- Carries one of two coils in a potted 230 V aquarium pump motor. Each coil sees 115 V: 5,700 turns of 0.06 mm enamelled wire, about 0.07 mm over the enamel.
- Datum: centre of the iron leg's section, x along the leg from the yoke's face.
- Leg: 6.5 mm wide, 14.75 to 15.25 mm high. A peg on its top face, at x 13.9, stands 0.25 mm higher, so up to 15.5 mm must pass. The bobbin slides on over its free end.
- The motor's well begins at x 15.1. The twin bobbin's leg is 15.2 mm away, centre to centre. On the other side the case wall is 8.3 mm from the centre.
- The yoke is 5.2 mm deep and as high as the leg.
- Resin covers the coil and ends 15 mm from the centre; at least 2 mm must lie over the winding.
- Two bought solder pins, 1 × 5 mm with a 0.7 mm waist, anchor the wire's ends.
- 120,000 a year.

Soldering at the pins and a hot coil under mains call for a stiff, flame-retardant plastic: PBT with 30% glass. It is moulded round the two pins, whose waists lock them in.

The opening is 6.7 × 15.6 mm at mid-length and widens toward both ends, because a slide enters from each side. The tube's wall is 0.8 to 1.05 mm.

Between the flanges there are 12.7 mm of length and 3.1 mm of depth. That gives 39 mm² / 5,700 = 0.0069 mm² a turn, against 0.0049 mm² for a 0.07 mm square, so the wire fits with room for uneven layers.

The flanges are 15.0 mm wide, which leaves 0.2 mm to the twin. They are 24.4 mm high, 0.25 mm past the winding at each end. The winding stops 11.95 mm from the centre, so about 3 mm of resin covers it.

The pins stand 5 mm apart in a lug over the yoke, out of the winding's way.

The model, in CadQuery:

```python
"""Bobbin. The origin is on the leg's centre line, 4.4 mm from the yoke's face; the pins point up, along z."""

import math
import cadquery as cq

FINE_DRAFT = 0.5
SHEET = 0.5
SHEETS = 30
LEG_Y = 7.6
LEG_W = 6.5
BOBBIN_X = (-4.4, 10.4)
BOBBIN_WALL, COIL_BUILD, LUG, PIN_D, PIN_L, PIN_Y = 1.05, 3.1, 2.8, 1, 5, 2.5
STACK = SHEET * SHEETS
STACK_ROOM = STACK + 0.6  # the die counts sheets to within half a sheet of the stack's height
COIL_HALF = STACK_ROOM / 2 + BOBBIN_WALL + COIL_BUILD
BOBBIN_HALF = COIL_HALF + 0.25
PIN_X = BOBBIN_X[0] - LUG / 2
SIDES = (1, -1)


def round_leg(grow, x0, x1):
    """The stator leg's section, grown all round, from x0 to x1."""
    return (
        cq.Workplane("YZ", origin=(x0, 0, 0))
        .rect(LEG_W + 2 * grow, STACK_ROOM + 2 * grow)
        .extrude(x1 - x0)
        .edges("|X")
        .fillet(grow)
    )


def bobbin_envelope():
    x0, x1 = BOBBIN_X
    body = round_leg(BOBBIN_WALL, x0, x1)
    for x in (x0, x1 - BOBBIN_WALL):
        flange = (
            cq.Workplane("YZ", origin=(x, 0, 0))
            .rect(2 * LEG_Y - 0.2, 2 * BOBBIN_HALF)
            .extrude(BOBBIN_WALL)
            .edges("|X")
            .fillet(3)
        )
        body = body.union(flange)
    return body


def make_bobbin():
    (x0, x1), middle = BOBBIN_X, sum(BOBBIN_X) / 2
    span = x1 - x0 - BOBBIN_WALL  # between the middles of the flanges
    plan = cq.Workplane("XY", origin=(middle, 0, 0))
    web = plan.rect(span, LEG_W + 2 * BOBBIN_WALL).extrude(BOBBIN_HALF, both=True, taper=FINE_DRAFT)
    flanges = (
        plan.rarray(span, 1, 2, 1)
        .rect(BOBBIN_WALL, 2 * LEG_Y - 0.2)
        .extrude(BOBBIN_HALF, both=True, taper=FINE_DRAFT)
    )
    lug = cq.Workplane("XY", origin=(x0 - LUG, 0, BOBBIN_HALF - LUG)).box(
        LUG + 0.5, 2 * (PIN_Y + 1.5), LUG, centered=(False, True, False)
    )
    bobbin = web.union(flanges).intersect(bobbin_envelope()).union(lug)

    # the window widens from the middle toward both ends
    width, height = LEG_W + 0.2, STACK_ROOM
    flare = 2 * (x1 - middle) * math.tan(math.radians(FINE_DRAFT))
    for x in BOBBIN_X:
        window = (
            cq.Workplane("YZ", origin=(middle, 0, 0))
            .rect(width, height)
            .workplane(offset=x - middle)
            .rect(width + flare, height + flare)
            .loft(ruled=True)
        )
        bobbin = bobbin.cut(window)

    for s in SIDES:
        bobbin = bobbin.cut(make_pin().translate((PIN_X, PIN_Y * s, BOBBIN_HALF - LUG)))
    return bobbin


def make_pin():
    """Its waist keys it in the bobbin."""
    r = PIN_D / 2
    return (
        cq.Workplane("XZ")
        .polyline([(0, 0), (r, 0), (r, 1), (r - 0.15, 1), (r - 0.15, 1.8), (r, 1.8), (r, PIN_L), (0, PIN_L)])
        .close()
        .revolve(360, (0, 0, 0), (0, 1, 0))
    )


result = make_bobbin()
```
